The foot of a charging dock for a floor robot. Datum: the dock's centre and the floor; x toward the robot, mm.
- Robot: a caster fork 35.6 across comes in along y 0, up to 10 off line. Charge pads, 14 × 10, end at (86.5, ±28), z 10.6. Elsewhere its belly is at z 9 or higher, as far as x 150 and y ±70.
- Two strip contacts, 6 wide: screwed at (53.5, ±26.3); each presses up with about 1.2 N at x 86.5. Its solder tag turns down through the foot at x 47, and a wire 1.3 thick runs to it from the board, down at (14, ±26.3).
- Cover: 134 × 42 with round ends, 2.4 wall, from z 10 up; screws from below at (0, −50) and (10.4, 44), seats z 58.
- Circuit board: z 38, screws at (−4, −34) and (−11, 38). A slot 3 wide along y 0, open toward the robot, ends at x −5.5. Two homing diodes at (−7.5, ±3.9); their beams may share only a narrow middle lane.
- Rubber feet: 6 across, 1.5 thick.
- One per robot, 50,000 a year.

The contacts must lie under the robot but beside its caster, so two prongs reach out from the foot. They are 6.6 high, 2.4 under the belly, and stand 42.2 apart, which leaves the fork 3.3 on each side. From x 93.5 they narrow to points at 113.5. There the gap is 57.8, so the fork is gathered from 11 off line.

A rubber foot lies under each prong at x 86.5, straight below the contact's pressure, so the dock doesn't tip. Two more are at the back.

A rim 2 high centres the cover. Hollow cones rise to its seats at z 58 and take the screws from below, and two bosses hold the board. Between the diodes' beams rises a vane 2.4 thick, up to z 54. Its 6 mm head shades each beam from the far side.

All of this draws up or down, so one ABS moulding without slides holds it. The underside is hollow, with walls of about 2 mm.

The model, in CadQuery:

```python
"""Dock base. The solid stands on the brief's datum, but PAD_X, PRONG_END, FUNNEL_END and CONTACT_X count from the robot's centre; less DOCK_X, they count from the dock's."""

from math import cos, radians, sin, tan
import cadquery as cq

WALL, THIN, RIB = 2.4, 2, 1.6
DRAFT = 1
FINE = 0.6
COVE, THIN_COVE = 1.2, 0.9  # the radii of inside corners between walls
CLEAR = 3.2  # for 2.9 thread-forming screws
SMALL_BOSS = 4.8
SMALL_PILOT = 1.8
SIDES = (-1, 1)  # left, right
DOCK_X = -199.5
DOCK_L = 134
DOCK_W = 42
DOCK_BASE = 10
TOWER_TOP = 58
both = lambda *places: [(x, s * y) for x, y in places for s in SIDES]
PAD_X = -113
PRONG_Y, PRONG_W, PRONG_END, PRONG_H, CONTACT_X, CONTACT_W = 26.3, 10.4, -106, 6.6, -146, 6
FUNNEL_END, FUNNEL_TIP = -86, 2.6  # the prongs end in points, which gather the caster from 11 to either side
DOCK_LOW, FOOT_D, FOOT_H, DOCK_FEET = 0.5, 6, 1.5, both((-11, 48), (PAD_X - DOCK_X, PRONG_Y))
DOCK_TOWERS, DOCK_BOARD_Z, DOCK_BOARD_SCREWS, DOCK_LEAD = [(0, -50), (10.4, 44)], 38, [(-4, -34), (-11, 38)], (14, PRONG_Y)
VANE_X0 = -5
VANE_X1 = 17.4
VANE_T = 2.4
VANE_HEAD = 6
VANE_TOP = 54


def lean(height, draft=FINE):
    return height * tan(radians(draft))


def level(z):
    return cq.Workplane("XY", origin=(0, 0, z))


def rounded_square(size, corner):
    return cq.Sketch().rect(size, size).vertices().fillet(corner)


def turned(*profile):
    """A solid of revolution about Z from (radius, z) corners."""
    return cq.Workplane("XZ").polyline(profile).close().revolve(360, (0, 0, 0), (0, 1, 0))


def tower(foot):
    """A cone that stands on the foot, with a radius at its root."""
    base = 4.9 + lean(TOWER_TOP - foot, DRAFT)
    a = radians(DRAFT)
    # centre of the root's arc
    r = base + THIN_COVE * (1 - sin(a)) / cos(a)
    z = foot + THIN_COVE
    middle = radians(225 + DRAFT / 2)
    return (
        cq.Workplane("XZ")
        .moveTo(0, foot)
        .lineTo(r, foot)
        .threePointArc(
            (r + THIN_COVE * cos(middle), z + THIN_COVE * sin(middle)),
            (r - THIN_COVE * cos(a), z - THIN_COVE * sin(a)),
        )
        .lineTo(4.9, TOWER_TOP)
        .lineTo(0, TOWER_TOP)
        .close()
        .revolve(360, (0, 0, 0), (0, 1, 0))
    )


def dock_outline(z, inset=0):
    return level(z).slot2D(DOCK_L - 2 * inset, DOCK_W - 2 * inset, 90)


CONTACT_HOLE = 5

inner, outer, end, tip = PRONG_Y - PRONG_W / 2, PRONG_Y + PRONG_W / 2, PRONG_END - DOCK_X, FUNNEL_END - DOCK_X
prong = (
    cq.Sketch()
    .polygon([(10, inner), (end, inner), (tip, outer - FUNNEL_TIP), (tip, outer), (10, outer), (10, inner)])
    .vertices()
    .fillet(1)
)
inside = [(10, inner + RIB), (end - 0.3, inner + RIB), (tip - 8, outer - RIB - 2.6), (tip - 8, outer - RIB), (10, outer - RIB)]

body = dock_outline(DOCK_LOW).extrude(DOCK_BASE - DOCK_LOW, taper=FINE)
rim = dock_outline(DOCK_BASE, WALL + 0.2).extrude(THIN).cut(dock_outline(DOCK_BASE, WALL + 1.8).extrude(THIN))
body = body.union(rim)

# Prongs that carry the contacts under the robot
prongs = level(DOCK_LOW).placeSketch(prong).extrude(PRONG_H - DOCK_LOW, taper=DRAFT)
body = body.union(prongs).union(prongs.mirror("XZ"))
body = body.cut(
    dock_outline(DOCK_LOW, WALL)
    .extrude(DOCK_BASE - WALL - DOCK_LOW, taper=FINE)
    .faces(">Z")
    .edges()
    .fillet(COVE)
)
hollow = (
    level(DOCK_LOW)
    .polyline(inside)
    .close()
    .extrude(PRONG_H - 1.8 - DOCK_LOW, taper=DRAFT)
    .faces(">Z")
    .edges()
    .fillet(THIN_COVE)
)
body = body.cut(hollow).cut(hollow.mirror("XZ"))

# Wells that carry the rubber feet
body = body.union(
    level(DOCK_BASE - WALL)
    .pushPoints(DOCK_FEET[:2])
    .placeSketch(rounded_square(FOOT_D + 3, 2))
    .extrude(FOOT_H - (DOCK_BASE - WALL), taper=DRAFT)
)
body = body.union(
    level(PRONG_H - 1.8)
    .pushPoints(DOCK_FEET[2:])
    .rect(FOOT_D + 3, FOOT_D + 3)
    .extrude(FOOT_H - (PRONG_H - 1.8), taper=DRAFT)
)
body = body.cut(
    level(DOCK_BASE)
    .pushPoints(DOCK_FEET)
    .placeSketch(rounded_square(FOOT_D, 1))
    .extrude(FOOT_H + RIB - DOCK_BASE, taper=DRAFT)
)

screws = both((CONTACT_X - DOCK_X, PRONG_Y))
body = body.union(
    level(PRONG_H - 1.8)
    .pushPoints(screws)
    .circle((SMALL_BOSS - 0.2) / 2)
    .extrude(DOCK_LOW - (PRONG_H - 1.8), taper=DRAFT)
)
body = body.cut(
    level(PRONG_H).pushPoints(screws).circle(SMALL_PILOT / 2).extrude(DOCK_LOW - PRONG_H, taper=FINE)
)
body = body.cut(
    level(PRONG_H - 1.8)
    .pushPoints(both((CONTACT_X - DOCK_X - CONTACT_HOLE - 1.1, PRONG_Y)))
    .rect(2.4, CONTACT_W + 0.3)
    .extrude(1.8)
)

# Hollow cones that take a screw from below, with its seat at the top
foot, under = DOCK_BASE - WALL, TOWER_TOP - WALL
cone = tower(DOCK_BASE)
bore = turned(
    (0, foot),
    (3.2 + lean(TOWER_TOP - foot, DRAFT), foot),
    (3.2, under),
    (CLEAR / 2, under),
    (CLEAR / 2, TOWER_TOP),
    (0, TOWER_TOP),
)
for x, y in DOCK_TOWERS:
    body = body.union(cone.translate((x, y, 0))).cut(bore.translate((x, y, 0)))

# Screw bosses with a cored pilot hole and its lead-in
depth = 12
boss = turned(
    (0, DOCK_BASE),
    (SMALL_BOSS / 2 + lean(DOCK_BOARD_Z - DOCK_BASE), DOCK_BASE),
    (SMALL_BOSS / 2, DOCK_BOARD_Z),
    (0, DOCK_BOARD_Z),
)
pilot = turned(
    (0, DOCK_BOARD_Z),
    (SMALL_PILOT / 2 + 0.3, DOCK_BOARD_Z),
    (SMALL_PILOT / 2, DOCK_BOARD_Z - 0.4),
    (SMALL_PILOT / 2 - lean(depth), DOCK_BOARD_Z - depth),
    (0, DOCK_BOARD_Z - depth),
)
for x, y in DOCK_BOARD_SCREWS:
    body = body.union(boss.translate((x, y, 0))).cut(pilot.translate((x, y, 0)))

# The vane rises through a slot in the board. Its head shades each diode from the far side, so that the beams share only a narrow middle lane
head = VANE_HEAD / 2 + lean(VANE_TOP - DOCK_BASE)
body = body.union(
    level(DOCK_BASE)
    .polyline(
        [
            (VANE_X0, -VANE_T / 2),
            (VANE_X1 - VANE_T, -VANE_T / 2),
            (VANE_X1 - VANE_T, -head),
            (VANE_X1, -head),
            (VANE_X1, head),
            (VANE_X1 - VANE_T, head),
            (VANE_X1 - VANE_T, VANE_T / 2),
            (VANE_X0, VANE_T / 2),
        ]
    )
    .close()
    .extrude(VANE_TOP - DOCK_BASE, taper=FINE)
)
body = body.cut(level(DOCK_BASE - WALL).pushPoints(both(DOCK_LEAD)).circle(3.4 / 2).extrude(WALL))

result = body
```
